Hold the inductive switch that ends a lift carriage's travel at the bottom. The switch is an M12 × 1 barrel, 35 mm long, with two thin nuts 17 mm across flats. Its axis lies 34 mm above a 2.5 mm steel base plate and runs along the carriage's travel. Its sensing face stands 6 mm ahead of the carriage's front face at the switching point; the carriage may overrun by 3 mm. A relay stands on the base plate 54 mm ahead of the sensing face, and a roller track begins 32 mm to the outer side of the axis. Once the lift is in, screws can be turned only from under the base plate. Nothing but the switch's own weight loads it. Indoor use, 400 pieces a year.

With almost no load, stiffness against knocks and easy setting matter most. An angle of 2 mm sheet steel does both: laser cut, bent once and zinc plated.

The upright is 28 mm wide and 46 mm high. A 12.2 mm hole, 34 mm up, takes the barrel, and the two nuts clamp the sheet between them. Turning them sets the switching distance. The corners of a 17 mm nut span 19.6 mm, so it seats fully on the 28 mm width.

The upright's rear face stands 10 mm ahead of the sensing face. That leaves room for the nut and 3 mm between switch and carriage after an overrun. The foot points away from the carriage and ends 32 mm ahead of the sensing face, 22 mm short of the relay.

Two 5.4 mm holes in the foot take M4 clinch nuts, so the screws can come from below without anyone holding a nut. An M4 clinch nut needs about 6.9 mm from its centre to the sheet's edge, or the edge bulges and the nut grips less. That sets the bracket's width: 28 mm leaves 7 mm between the holes' centres and the foot's sides, where 26 mm would leave only 6 mm.

CAD program (FreeCAD, mm):

```python
"""Limit bracket.

The origin is on top of the base plate, below the switch's axis, at the upright's rear face: 10 mm ahead of the sensing face. y runs towards the carriage, z up.
"""

import math
import FreeCAD as App
import Part
from FreeCAD import Vector

CLINCH_HOLE = {3: 4.2, 4: 5.4, 5: 6.4, 6: 8.7}
PLATE = 2
LUG_RISE = 34
LIMIT_HOLE = 12.2

LIMIT_HOLES = [(-7, -14), (7, -14)]

half_width = 14  # leaves 7 mm beside the clinch nuts' centres
length = 22
height = LUG_RISE + 12
bend = 2 * PLATE  # outer radius


def point(y, z):
    return Vector(-half_width, y, z)


def bend_middle(radius):
    """The middle of a bend's arc; both arcs share one centre."""
    reach = radius * math.sqrt(0.5)
    return point(-bend + reach, bend - reach)


# The section of the bent sheet
section = Part.Wire([
    Part.LineSegment(point(-length, 0), point(-bend, 0)).toShape(),
    Part.Arc(point(-bend, 0), bend_middle(bend), point(0, bend)).toShape(),
    Part.LineSegment(point(0, bend), point(0, height)).toShape(),
    Part.LineSegment(point(0, height), point(-PLATE, height)).toShape(),
    Part.LineSegment(point(-PLATE, height), point(-PLATE, bend)).toShape(),
    Part.Arc(point(-PLATE, bend), bend_middle(bend - PLATE), point(-bend, PLATE)).toShape(),
    Part.LineSegment(point(-bend, PLATE), point(-length, PLATE)).toShape(),
    Part.LineSegment(point(-length, PLATE), point(-length, 0)).toShape(),
])
bracket = Part.Face(section).extrude(Vector(2 * half_width, 0, 0))

holes = [Part.makeCylinder(LIMIT_HOLE / 2, 3 * PLATE, Vector(0, -2 * PLATE, LUG_RISE), Vector(0, 1, 0))]
for x, y in LIMIT_HOLES:
    holes.append(Part.makeCylinder(CLINCH_HOLE[4] / 2, 3 * PLATE, Vector(x, y, -PLATE)))
bracket = bracket.cut(holes)

result = bracket
Part.show(result)
```
